A ball screw unit needs a trough that holds its guide rails, screw supports and ends in line, under a screw thrust of up to 700 N; 30 a year. Measured from the motor end, the middle plane and the underside, the screw's axis lies 41 high. Two 15 mm rails, 900 long, start at 292, at ±37, on a seat 10 high, with M4 screws at 60 pitch. The motor plate and bearing block take M5 at 112 and 182, ±46. M6 screws hold the trough down at 240 to 1,240 every 250, ±15. End pieces at 0 and 1,290 take M4 at ±60, 8 and 50 high. M3 limit switches sit at 397.5 and 1,069.5, +12, each with a 2.5 peg 8 nearer the motor, and an M3 terminal block at 72, +44. The carriage is 110 wide inside the trough and reaches out over both walls from 67 high upwards.

The trough is long, constant in section and needed every month, so I extrude it in 6063 and mill only what must be true. Milling it from solid would turn most of a 128 × 66 mm bar into chips.

The walls are 8 mm thick and 112 mm apart, which leaves the carriage 1 mm each side. They stop at 66 mm, 1 mm below its arms. Their middles lie at ±60, so the M4 end threads run straight into them. Between the upper and lower threads, from 16 to 42 mm high, a groove 3 mm deep in the outer face thins each wall to 5 mm; the two grooves save 0.5 kg.

The 10 mm floor is milled between two grooves, 4 mm wide and 1 mm deep, that let the cutter run out beside the walls. The cut leaves a rib 3 mm wide and 1.5 mm high along the inner side of the first rail. That rail is pushed against it and comes out straight without measuring.

All floor threads go right through, so they are simple to tap. A small peg hole beside each switch thread keeps the switch from turning.

The part in build123d (millimetres):

```python
"""Y housing."""

from build123d import *

PITCH = {3: 0.5, 4: 0.7, 5: 0.8, 6: 1.0, 8: 1.25, 12: 1.75}
TAP_DRILL = {3: 2.5, 4: 3.3, 5: 4.2, 6: 5.0, 8: 6.8, 12: 10.2}
CLEARANCE = {3: 3.4, 4: 4.5, 5: 5.5, 6: 6.6, 8: 9.0, 12: 13.5}
RAIL_W = 15
RAIL_PITCH = 60
BUFFER_L = 25
UNIT_W = 128
WALL_H = 66
FLOOR_T, WALL_T = 10, 8
FLOOR_RELIEF = (4, 1)
RIB = (3, 1.5)
HOUSING_L = {"Y": 1290, "X": 1120}
PORTS = [(s * 60, z) for s in (-1, 1) for z in (8, 50)]
UNIT_RAIL_L, UNIT_RAIL_Y, UNIT_RAIL_X = 900, 37, {"Y": 292, "X": 207}
MOUNT_Y, MOUNT_XS = 15, {"Y": range(240, 1241, 250), "X": range(230, 1091, 215)}
MOTOR_X = 106
MOTOR_PLATE_T = 12
HOLD_Y = 46
BEARING_X = 170
BEARING_BLOCK_T = 24
POST_L = 125
CARRIAGE_L = 140
FLAG = (36, 14, 3)
SWITCH_Y = 12
SWITCH_SPOT, SWITCH_PEG_X, SWITCH_PEG = 8.5, -8, (2.5, 2)  # from its screw: the sensing spot, away from the lead, and the peg that keeps it from turning
SWITCH_EARLY = 10
TERMINAL_AT = (72, 44)
REACH = {"Y": POST_L + BUFFER_L + CARRIAGE_L / 2, "X": BUFFER_L + CARRIAGE_L / 2}
STROKE = {a: (BEARING_X + BEARING_BLOCK_T + REACH[a], HOUSING_L[a] - REACH[a]) for a in "YX"}
SWITCH_XS = {a: [end + s * (FLAG[0] / 2 - SWITCH_EARLY) - SWITCH_SPOT for end, s in zip(STROKE[a], (-1, 1))] for a in "YX"}
UP = (0, 0, 1)
RIGHT = (1, 0, 0)
LEFT = (-1, 0, 0)
BACK = (0, 1, 0)
BELOW = (Align.CENTER, Align.CENTER, Align.MAX)


def on(x, y, z, way=UP, across=None):
    """A place whose z axis points along way, and its x axis along across."""
    return Location(Plane((x, y, z), x_dir=across or (BACK if way[0] else RIGHT), z_dir=way))


def mirrored(half):
    """A closed outline from its right half."""
    return [*half, *[(-x, y) for x, y in reversed(half) if x]]


def rail_holes(length):
    count = int((length - RAIL_W) // RAIL_PITCH)
    return [(length - count * RAIL_PITCH) / 2 + k * RAIL_PITCH for k in range(count + 1)]


def spots(points, z, way=UP):
    """Places at these x, y on the face at z."""
    return [on(x, y, z, way) for x, y in points]


def holes(places, d, depth):
    with Locations(*places):
        Cylinder(d / 2, depth, align=BELOW, mode=Mode.SUBTRACT)


def blind_threads(places, m, depth):
    holes(places, m, depth)
    holes(places, TAP_DRILL[m], depth + 3 * PITCH[m])


def switch_seats(places, through):
    holes(places, 3, through)
    holes([place * Pos(SWITCH_PEG_X, 0) for place in places], SWITCH_PEG[0] + 0.1, SWITCH_PEG[1] + 1)


def outline(points):
    with BuildSketch() as sketch:
        Polygon(*points, align=None)
    face = sketch.sketch.face()
    return face if face.normal_at().Z > 0 else -face


FLOOR_W, RIB_Y = UNIT_W - 2 * (WALL_T + FLOOR_RELIEF[0]), RAIL_W / 2 - UNIT_RAIL_Y


def housing_section(below=0, above=0):
    """As extruded, it has so much stock below and above its floor."""
    half, inside = UNIT_W / 2, UNIT_W / 2 - WALL_T
    groove = [(half, 16), (half - 3, 19), (half - 3, 39), (half, 42)]
    floor = [(inside, FLOOR_T - FLOOR_RELIEF[1]), (FLOOR_W / 2, FLOOR_T - FLOOR_RELIEF[1]), (FLOOR_W / 2, FLOOR_T + above)]
    return outline(mirrored([(half - 1 - below, -below), (half, 1), *groove, (half, WALL_H - 1), (half - 1, WALL_H), (inside, WALL_H), *floor]))


def unit_rail_screws(axis):
    return [(UNIT_RAIL_X[axis] + x, s * UNIT_RAIL_Y) for s in (-1, 1) for x in rail_holes(UNIT_RAIL_L)]


def mount_screws(axis):
    return [(x, s * MOUNT_Y) for x in MOUNT_XS[axis] for s in (-1, 1)]


MOTOR_PLATE_SCREWS = [(MOTOR_X + MOTOR_PLATE_T / 2, s * HOLD_Y) for s in (-1, 1)]
BEARING_BLOCK_SCREWS = [(BEARING_X + BEARING_BLOCK_T / 2, s * HOLD_Y) for s in (-1, 1)]
axis = "Y"

length = HOUSING_L[axis]
with BuildPart() as part:
    extrude(Plane.YZ * housing_section(), length)
    with Locations((UNIT_RAIL_X[axis], RIB_Y, FLOOR_T)):
        Box(length - UNIT_RAIL_X[axis], *RIB, align=Align.MIN)
    holes(spots(unit_rail_screws(axis), FLOOR_T), 4, FLOOR_T)
    holes(spots(MOTOR_PLATE_SCREWS + BEARING_BLOCK_SCREWS, FLOOR_T), 5, FLOOR_T)
    holes([on(*TERMINAL_AT, FLOOR_T)], 3, FLOOR_T)
    switch_seats([on(x, SWITCH_Y, FLOOR_T) for x in SWITCH_XS[axis]], FLOOR_T)
    holes(spots(mount_screws(axis), FLOOR_T), CLEARANCE[6], FLOOR_T)
    blind_threads([on(x, y, z, way) for x, way in ((0, LEFT), (length, RIGHT)) for y, z in PORTS], 4, 12)

result = part.part
```
